- Job: a bright line that covers the joint between the inner wall and the outer cheek of a worktop machine's tower.
- Datum: middle of the tower's depth, at the waist; x forward, z up.
- Wall outline: front edge upright at x 58; rear edge from x -58, leaning 1.2° forward; crown R180 about x 25, z -17; corners R29 in front and R35 behind.
- Inside that outline, inset by 3.6 mm, the wall has a raised core 3 mm high. The cheek's edge ends level with the core's face, 1.2 mm inside the wall's outline. Wall and cheek are printed in PLA and painted.
- Both feet stand on a flat plate at z 0.
- The line should stand out from the wall's outline by 1 mm at most.
- No load but wiping; indoors, up to 35 °C.
- Needed: 2 a year.

The trim has to follow two straight edges, two corners and a crown without a joint, so I cut it whole from flat sheet. Bending a bar to this outline would need a former for only two pieces. The material is 3 mm aluminium 5052-H32, which fills the space between wall and cheek exactly; it is laser cut, deburred and anodised.

The band is 4 mm wide. Its inner edge is inset 3.5 mm, which leaves 0.1 mm round the core, so the core locates it while the adhesive sets. Print error and paint can use up that gap, so the core's rim stays unpainted and is sanded until the trim slips on dry. Its outer edge stands 0.5 mm proud of the wall and 1.7 mm proud of the cheek, which hides the 1.2 mm step between the painted pieces beside it. The corners grow to R29.5 and R35.5 to keep the band even. Both feet are cut level at z 0, and the trim slips sideways over the core. It carries nothing, so it needs no holes.

CAD program (build123d, mm):

```python
"""Arch trim, drawn flat: x forward, y up from the worktop, z through its thickness. The brief's z 0, the waist, is y 225 here."""

import math
from build123d import *

DEPTH = 116
FRONT = DEPTH / 2
WAIST = 225
TOP, CROWN_R, CROWN_X, BROW_R, NAPE_R, LEAN = 388, 180, 25, 29, 35, 1.2
TRIM = 3
TRIM_PROUD = 0.5
TRIM_SUNK = 3.5
CUT, KEEP = Mode.SUBTRACT, Mode.INTERSECT


def rise(sketch, z0, z1, mode=Mode.ADD):
    """Extrudes a plan from z0 to z1."""
    extrude(Plane.XY.offset(z0) * sketch, amount=abs(z1 - z0), dir=(0, 0, z1 - z0), mode=mode)


def corner(sketch, x, y):
    return sketch.vertices().sort_by_distance((x, y, 0))[0]


def arch(inset=0.0, drop=0.0, foot=WAIST, tighter=1.0):
    """The wall's outline, inset everywhere but at its foot; drop, not used here, would lower the crown further."""
    lean = lambda z: inset - FRONT + (z - WAIST) * math.tan(math.radians(LEAN))
    with BuildSketch() as sketch:
        Polygon((lean(foot), foot), (FRONT - inset, foot), (FRONT - inset, TOP + 5), (lean(TOP + 5), TOP + 5), align=None)
        with Locations((CROWN_X, TOP - CROWN_R)):
            Circle(CROWN_R - inset - drop, mode=KEEP)
        fillet(corner(sketch, FRONT, TOP), BROW_R - inset * tighter)
        fillet(corner(sketch, -FRONT, TOP - 20), NAPE_R - inset * tighter)
    return sketch.sketch


with BuildPart() as trim:
    rise(arch(-TRIM_PROUD), 0, TRIM)
    rise(arch(TRIM_SUNK, foot=WAIST - 1), 0, TRIM, CUT)

result = trim.part
```
